Two wheel drives bolt to each side wall of a 33 kg loaded robot, and the wall also joins the floor, end covers and deck. From the floor under the robot's centre, its outer face is at y = 118. Each drive has a 37.7 mm round boss at x = ±150, z = 75, four M4 screws at 45° on a 50 mm circle and a 3 mm dowel 25 mm above centre. The closing sheets' inner faces run through (x, z) = (±192, 47), (±221, 76), (±221, 121) and (±181, 179.5). They are screwed on from outside at y = 105 with M4: x = ±55 and ±165 below, ±140 and ±160 on top, and (±207, 61), (±221, 104) and (±203, 148) at the ends. Payloads need M3 threads on top at x = ±100, y = 107.5. A wheel puts up to 7.5 N m of tilt and 4.9 N m of torque into the wall. Yearly need: 600.

The closing sheets need something to screw to on all eight edges, and the wall needs stiffness against the wheels' tilt. Folding a flange inward on every edge does both from one piece of 2 mm S235, laser cut and bent.

The flanges are 22 wide, which puts the screw line at y = 105 near their middle. They stop short of the corners, and a relief slot 0.6 wide at each end keeps the bend from tearing the wall. The wall's own corners are rounded, 12 at the top and 6 elsewhere.

Fourteen holes of 5.4 take M4 clinch nuts and two of 4.2 take M3, since no hand can hold a nut inside a closed hull.

Each drive gets a 38 mm hole, 0.3 over its boss, with four 4.5 holes and a 3.3 dowel hole. The screws stand 35 apart in height, so 7.5 N m pulls the loaded pair with about 106 N each.

CAD program (FreeCAD, mm):

```python
"""Side panel."""

import math
import FreeCAD as App
import Part
from FreeCAD import Vector

wheelbase = 300
tyre_d = 150
axle_x, axle_z = wheelbase / 2, tyre_d / 2
wall_t, skin_t, bend_r = 2, 1.5, 2  # sides, belly and covers; deck and inner sheets
belly_z, deck_z, hull_y = 45, 181, 118
top_x, nose_x, slope = 182.5, 223, 56
cover_z = deck_z - skin_t + wall_t  # the covers stand 0.5 over the deck, whose short lips need the thinner sheet
shoulder_z = cover_z - (nose_x - top_x) * math.tan(math.radians(slope))
ramp = 30  # 45 degree run-back under each nose
floor_x, chin_z = nose_x - ramp, belly_z + ramp
flange_w, relief_w, relief_depth = 22, 0.6, 5
top_corner_r, corner_r = 12, 6
flange_margins = {"floor": (8, 8), "ramp": (8, 8), "nose": (8, 8), "slope": (14, 17), "top": (12, 12)}
screw_y, deck_screw_x, strip_screw_x, slope_screw_s, nose_screw_z = 105, 140, 160, 39, 104
belly_screw_x = (55, 165)
m4_clear = 4.5
clinch = {3: (4.2, 6.3, 1.5), 4: (5.4, 7.9, 2)}  # self-clinching nuts: shank, body, height
edge_hole_x, edge_hole_y = 100, 107.5
wall_hole = 38
mount_pcd = 50
dowel_spot = (0, mount_pcd / 2)
dowel_wall_hole = 3.3
half_turn = App.Placement(Vector(0, 0, 0), App.Rotation(Vector(0, 0, 1), 180))
ends = (App.Placement(), half_turn)
both = (-1, 1)


def placed(x, y, z, tilt=0):
    """A placement at a point, tilted about Y."""
    return App.Placement(Vector(x, y, z), App.Rotation(Vector(0, 1, 0), tilt))


def on_top(x, y, z=deck_z):
    return placed(x, y, z)


def on_slope(s, y):
    return placed(top_x, 0, cover_z, slope) * placed(s, y, 0)


def on_nose(z, y):
    return placed(nose_x, y, z, 90)


def on_ramp(y):
    return placed(floor_x + ramp / 2, y, belly_z + ramp / 2, 135)


def on_belly(x, y):
    return placed(x, y, belly_z, 180)


def circle_of(pcd, start):
    return [(pcd / 2 * math.cos(math.radians(start + 90 * k)), pcd / 2 * math.sin(math.radians(start + 90 * k))) for k in range(4)]


cover_seats = [seat for e in both for seat in (on_top(strip_screw_x, e * screw_y, cover_z), on_slope(slope_screw_s, e * screw_y), on_nose(nose_screw_z, e * screw_y))]
deck_seats = [on_top(a * deck_screw_x, b * screw_y) for a in both for b in both]
edge_seats = [on_top(a * edge_hole_x, b * edge_hole_y) for a in both for b in both]
belly_seats = [end * seat for end in ends for e in both for seat in (*(on_belly(x, e * screw_y) for x in belly_screw_x), on_ramp(e * screw_y))]
under_deck, under_wall = (placed(0, 0, -t - wall_t) for t in (skin_t, wall_t))
flange_nuts = [seat * under_deck for seat in deck_seats if seat.Base.y > 0]
flange_nuts += [seat * under_wall for seat in [end * s for end in ends for s in cover_seats] + belly_seats if seat.Base.y > 0]
payload_nuts = [seat * under_deck for seat in edge_seats if seat.Base.y > 0]
side_holes = [(seat, clinch[4][0]) for seat in flange_nuts] + [(seat, clinch[3][0]) for seat in payload_nuts]
wall_holes = [((e * axle_x, axle_z), wall_hole) for e in both]
wall_holes += [((e * axle_x + x, axle_z + z), m4_clear) for e in both for x, z in circle_of(mount_pcd, 45)]
wall_holes += [((e * axle_x, axle_z + dowel_spot[1]), dowel_wall_hole) for e in both]


def meet(line_a, line_b):
    """Where two lines (point, direction) cross."""
    (p, a), (q, b) = line_a, line_b
    return p + a * ((q - p).cross(b).y / a.cross(b).y)


def left_of(way):
    return Vector(-way.z, 0, way.x)


def shifted(corners, by):
    """The lines through neighbouring corners, each moved to its left."""
    points = [Vector(x, hull_y, z) for x, z in corners]
    ways = [(b - a).normalize() for a, b in zip(points, points[1:])]
    return [(p + left_of(way) * by, way) for p, way in zip(points, ways)]


skin_half = [(floor_x, belly_z), (nose_x, chin_z), (nose_x, shoulder_z), (top_x, cover_z)]
skin_line = [(-floor_x, belly_z), *skin_half, *((-x, z) for x, z in reversed(skin_half))]
side_lines = shifted(skin_line, wall_t)
side_corners = [meet(side_lines[k - 1], side_lines[k]) for k in range(8)]
side_radii = [top_corner_r if c.z > shoulder_z + 10 else corner_r for c in side_corners]
side_margins = [flange_margins[n] for n in ("floor", "ramp", "nose", "slope", "top")] + [flange_margins[n][::-1] for n in ("slope", "nose", "ramp")]
side_flanges = [(side_corners[k] + way * a, way, (side_corners[(k + 1) % 8] - side_corners[k]).Length - a - b)
                for k, ((_, way), (a, b)) in enumerate(zip(side_lines, side_margins))]  # start, direction, length


def rounded(points, radii):
    """A polygon with a radius (or 0) at each corner."""
    count = len(points)
    bends = []
    for k, (point, r) in enumerate(zip(points, radii)):
        before = (point - points[k - 1]).normalize()
        after = (points[(k + 1) % count] - point).normalize()
        half = before.getAngle(after) / 2
        setback = r * math.tan(half)
        middle = point + (after - before).normalize() * (r / math.cos(half) - r)
        bends.append((point - before * setback, middle, point + after * setback))
    edges = []
    for k, (first, middle, last) in enumerate(bends):
        if radii[k]:
            edges.append(Part.Arc(first, middle, last).toShape())
        edges.append(Part.LineSegment(last, bends[(k + 1) % count][0]).toShape())
    return Part.Face(Part.Wire(edges))


def notch(start, way, length):
    """The cut-back for one flange, with a round-ended relief slot at each end."""
    def at(s, depth):
        return start + way * s + left_of(way) * depth

    tip = relief_depth + relief_w / 2
    outline = Part.Wire([
        Part.LineSegment(at(-relief_w, -1), at(-relief_w, relief_depth)).toShape(),
        Part.Arc(at(-relief_w, relief_depth), at(-relief_w / 2, tip), at(0, relief_depth)).toShape(),
        Part.LineSegment(at(0, relief_depth), at(length, relief_depth)).toShape(),
        Part.Arc(at(length, relief_depth), at(length + relief_w / 2, tip), at(length + relief_w, relief_depth)).toShape(),
        Part.LineSegment(at(length + relief_w, relief_depth), at(length + relief_w, -1)).toShape(),
        Part.LineSegment(at(length + relief_w, -1), at(-relief_w, -1)).toShape(),
    ])
    face = Part.Face(outline)
    face.translate(Vector(0, 1, 0))
    return face.extrude(Vector(0, -wall_t - 2, 0))


def side_wall():
    """The flat of the side wall, cut back and relieved for each flange's bend."""
    wall = rounded(side_corners, side_radii).extrude(Vector(0, -wall_t, 0))
    tools = [notch(start, way, length) for start, way, length in side_flanges]
    for (x, z), d in wall_holes:
        tools.append(Part.makeCylinder(d / 2, wall_t + 2, Vector(x, hull_y + 1, z), Vector(0, -1, 0)))
    return wall.cut(tools)


def flange(start, way, length):
    """A flange with its bend, up to the flat of the wall."""
    section = [(0, flange_w), (0, 0), (relief_depth, 0), (relief_depth, wall_t), (wall_t, wall_t), (wall_t, flange_w)]
    points = [start + left_of(way) * u + Vector(0, -v, 0) for u, v in section]
    return rounded(points, [0, bend_r + wall_t, 0, 0, bend_r, 0]).extrude(way * length)


part = side_wall().multiFuse([flange(*f) for f in side_flanges]).removeSplitter()

reach = wall_t + 1
drills = []
for seat, d in side_holes:
    axis = seat.Rotation.multVec(Vector(0, 0, 1))
    drills.append(Part.makeCylinder(d / 2, 2 * reach, seat.Base - axis * reach, axis))

result = part.cut(drills).removeSplitter()
Part.show(result)
```
